You are designing the wheel that takes 20 mm balls one by one from a full hopper to an outlet.

Heights are from the fixed deck below. The outlet is a 26 mm hole in the deck at radius 64. A fixed shield above covers 24 degrees to each side. A fixed funnel ends at +21, radius 77.5; below that its wall is at 81.5. The hub's flange, 58 mm across, lies on your top face at +19.5, with a 39.5 mm spigot 2 mm deep and four 2.9 mm screws at radius 25; their heads bear 3 mm below that face. A bearing tower rises from the deck: radius 28 to +5.5, then tapering to 21.2 at +13. A ring magnet, 12 x 3 mm with a 12 mm screw, faces down at radius 72.

Up to 12 N of balls, 1.4 N m peak. Keep it light. 40 a year.

A ball in its pocket should rest on the deck and barely rise above the wheel. With 1.5 mm under the wheel and 18 mm of thickness, a 20 mm ball stands 0.5 mm proud. The pockets are 23 mm wide, with a 1 mm chamfer at the top.

Eight pockets put the next one 45 degrees from the outlet, with its edge at about 35, so it fills in the open. With twelve, the next pocket would lie partly under the shield.

A solid disc would be needlessly heavy. I make a 1.5 mm skin, 160 mm across so that it reaches under the funnel, with the pockets hanging from it as tubes with 1.2 mm walls. Eight ribs between them, reaching up to 10 mm below the top face, run from the 3 mm thick centre to the rim and clear the tower. A mill would struggle with these walls; sintered PA12 doesn't. The magnet sits in a recess between two pockets.

The model, in FreeCAD:

```python
"""Metering wheel. A ribbed skin, from which the pockets hang as tubes. Its underside is z = 0, 1.5 mm above the deck."""

import FreeCAD as App
import Part
from FreeCAD import Vector
from math import cos, radians, sin

M3_CLEAR = 3.4
PILOT = 2.3
BOSS_D = 7
WHEEL_D = 160
WHEEL_T = 18
WHEEL_BORE = 40
WHEEL_WEB = 3
WHEEL_SKIN, WHEEL_WALL, WHEEL_RIM, WHEEL_RIB = 1.5, 1.2, 6, 10
POCKETS, POCKET_D, POCKET_R, POCKET_CHAMFER = 8, 23, 64, 1
WHEEL_SCREW_R = 25
MAGNET_R = 72
MAGNET_SEAT = (12.3, 3.3)
MAGNET_SCREW_L = 12
HUB_FLANGE = (58, 3)


def polar(radius, angle):
    return radius * cos(radians(angle)), radius * sin(radians(angle))


def ring(radius, count, start=0):
    return [polar(radius, start + 360 * i / count) for i in range(count)]


WHEEL_HOLES = ring(WHEEL_SCREW_R, 4, 45)
MAGNET_AT = polar(MAGNET_R, 180 / POCKETS)


def bosses(points, diameter, start, end):
    """Round bosses between two levels."""
    return [Part.makeCylinder(diameter / 2, end - start, Vector(x, y, start)) for x, y in points]


def holes(shape, points, diameter, start, end):
    return shape.cut(bosses(points, diameter, start, end))


CENTRE = [(0, 0)]


def prism(outline, start, end):
    points = [Vector(x, start, z) for x, z in outline]
    section = Part.Face(Part.makePolygon(points + points[:1]))
    return section.extrude(Vector(0, end - start, 0))


pockets, rim, land, under = ring(POCKET_R, POCKETS), WHEEL_D / 2 - WHEEL_WALL, HUB_FLANGE[0] / 2 + 1, WHEEL_T - WHEEL_SKIN
rib = [(WHEEL_BORE / 2 + 1, under), (land, WHEEL_T - WHEEL_RIB), (rim + WHEEL_WALL / 2, WHEEL_T - WHEEL_RIM + 1), (rim + WHEEL_WALL / 2, under)]

wheel = Part.makeCylinder(WHEEL_D / 2, WHEEL_RIM, Vector(0, 0, WHEEL_T - WHEEL_RIM))
wheel = holes(wheel, CENTRE, 2 * rim, 0, under)

parts = bosses(CENTRE, 2 * land, WHEEL_T - WHEEL_WEB, under)
parts += bosses(pockets, POCKET_D + 2 * WHEEL_WALL, 0, under)
parts += bosses([MAGNET_AT], BOSS_D, 0, under)
parts += bosses([MAGNET_AT], MAGNET_SEAT[0] + 2 * WHEEL_WALL, 0, MAGNET_SEAT[1] + WHEEL_WEB)
for i in range(POCKETS):
    web = prism(rib, -WHEEL_WALL / 2, WHEEL_WALL / 2)
    parts.append(web.rotated(Vector(0, 0, 0), Vector(0, 0, 1), 360 * (i + 0.5) / POCKETS))
wheel = wheel.multiFuse(parts).removeSplitter()

wheel = holes(wheel, pockets, POCKET_D, 0, WHEEL_T)
mouths = [e for e in wheel.Edges if abs(e.CenterOfMass.z - WHEEL_T) < 0.01 and e.Curve.Radius < POCKET_D]
wheel = wheel.makeChamfer(POCKET_CHAMFER, mouths)
wheel = holes(wheel, CENTRE, WHEEL_BORE, 0, WHEEL_T)
wheel = holes(wheel, WHEEL_HOLES, M3_CLEAR, 0, WHEEL_T)
wheel = holes(wheel, [MAGNET_AT], MAGNET_SEAT[0], 0, MAGNET_SEAT[1])
wheel = holes(wheel, [MAGNET_AT], PILOT, 0, MAGNET_SCREW_L + 2)

result = wheel.removeSplitter()
Part.show(result)
```
